This is the bottom cover of a 38 x 63 mm battery box that pupils open by hand; 300 a year, used indoors. Taking the centre of the closed box's base as datum, with y to the rear and z up, the box's side walls end at z = 6, and inside them a lip of 35.1 x 60.1 mm comes down to z = 1.45. The front wall reaches the base and back to y = -28.5, but is hollowed to y = -29.8 over the middle 32.7 mm. It has slots of 7 x 1.8 mm at x = ±11.75, z = 2.8; the lip's rear has one at x = 0, z = 4. Nubs 3 mm across reach x = ±18.15 at y = -26, from z = 4 up. Three cells, 10.5 mm across at most, lie fore and aft at 10.8 mm pitch, the largest with their undersides at z = 4.15. The cover must go on and off by a 4 mm slide, and it carries the box's walls under a 10 N press.

Sliding suggests a shallow tray with hooks. It is sintered from PA12 with its open side up: at 300 a year a mould doesn't pay, and nylon stands the flexing of a click.

Floor and walls are 1.2 mm thick. The walls rise to z = 6 and meet the box's, so a press goes straight down through them. The front is open, and there the floor runs on as a tongue, 32.2 mm wide, into the hollow of the box's front wall.

Two tabs on posts enter the front slots by 1.25 mm, and a third at the rear passes through the lip. All are 6.5 x 1.3 mm, which leaves 0.25 mm of play all round. A 4 mm slide frees all three, and the tray lifts off.

Near the open front the side walls are free to spring over the nubs, which then sit in round seats with 0.35 mm of bite. Three runners, 1.2 mm wide, end 0.2 mm below the largest cells and keep them from dropping.

CAD program (FreeCAD, mm):

```python
"""Box lid. A tray that is laid on and slid forward, until its three tabs are in their slots and it clicks."""

import FreeCAD as App
import Part
from FreeCAD import Vector

SIDES = (1, -1)
BOX_W = 38
BOX_L = 63
BOX_H = 16
BOX_R = 2
BOX_EDGE_R = 1.5
LID_FRONT, LID_H = -28.5, 6
SLOT_W, SLOT_H, SLOT_PITCH, SLOT_Z = 7, 1.8, 23.5, 2.8
WALL, END_WALL, PLAY, BAY_Z, REAR_SLOT_Z, TAB_L = 1.2, 1.7, 0.25, 4.2, 4, 1.5
CLICK_D, CLICK_H, CLICK_Y, CLICK_Z, LID_SLIDE = 3, 0.35, -26, 4, 4
CELL_L = 44.3
CELL_PITCH = 10.8
CONTACT_T = 0.4
BUTTON_H = 1.2
SPRING_L = 5
LIP_W = BOX_W - 2 * (WALL + PLAY)
BAY_W, BAY_L = LIP_W - 2 * WALL, CELL_L + SPRING_L + BUTTON_H + 2 * CONTACT_T
BAY_FRONT = END_WALL - BOX_L / 2
BAY_Y = BAY_FRONT + BAY_L / 2
CLICKS = [Vector(side * (BOX_W / 2 - WALL + CLICK_H - CLICK_D / 2), CLICK_Y, CLICK_Z) for side in SIDES]


def block(width, length, height, x, front, bottom):
    """A box centred on x, that runs rearward from front and up from bottom."""
    return Part.makeBox(width, length, height, Vector(x - width / 2, front, bottom))


def is_level(edge):
    return abs(edge.Vertexes[0].Z - edge.Vertexes[-1].Z) < 1e-6


def round_corners(shape, radius):
    """Fillet the upright edges."""
    return shape.makeFillet(radius, [edge for edge in shape.Edges if not is_level(edge)])


def box_outside():
    body = round_corners(block(BOX_W, BOX_L, BOX_H, 0, -BOX_L / 2, 0), BOX_R)
    return body.makeFillet(BOX_EDGE_R, [edge for edge in body.Edges if is_level(edge)])


def lid_room(inset):
    """The lid's share of the outside."""
    room = block(BOX_W + 2, BOX_L, LID_H, 0, LID_FRONT + inset, 0)
    floor = block(BAY_W - 2 * inset, BOX_L, WALL, 0, BAY_FRONT + inset, 0)
    return room.fuse(floor).removeSplitter()


tab = (SLOT_W - 2 * PLAY, 2 * TAB_L, SLOT_H - 2 * PLAY)

inside = round_corners(
    block(BOX_W - 2 * WALL, BOX_L - 2 * WALL, LID_H, 0, WALL - BOX_L / 2, WALL),
    BOX_R - WALL,
)

# seats for the nubs
seats = [Part.makeCylinder(CLICK_D / 2 + 0.03, LID_H, click - Vector(0, 0, PLAY)) for click in CLICKS]

# runners under the cells
runner_l = CELL_L - 2 * LID_SLIDE
runners = [
    block(WALL, runner_l, BAY_Z - PLAY - WALL, x, BAY_Y - runner_l / 2, WALL)
    for x in (-CELL_PITCH, 0, CELL_PITCH)
]

# front tabs on their posts
posts = [
    block(tab[0], TAB_L, SLOT_Z + tab[2] / 2 - WALL, side * SLOT_PITCH / 2, BAY_FRONT + PLAY, WALL)
    for side in SIDES
]
front_tabs = [
    block(*tab, side * SLOT_PITCH / 2, BAY_FRONT + PLAY - TAB_L, SLOT_Z - tab[2] / 2)
    for side in SIDES
]

# rear tab
rear_tab = block(*tab, 0, BOX_L / 2 - 2 * TAB_L, REAR_SLOT_Z - tab[2] / 2)

tray = box_outside().common(lid_room(PLAY)).cut(inside)
for seat in seats:
    tray = tray.cut(seat)

result = tray.multiFuse(runners + posts + front_tabs + [rear_tab]).removeSplitter()
Part.show(result)
```
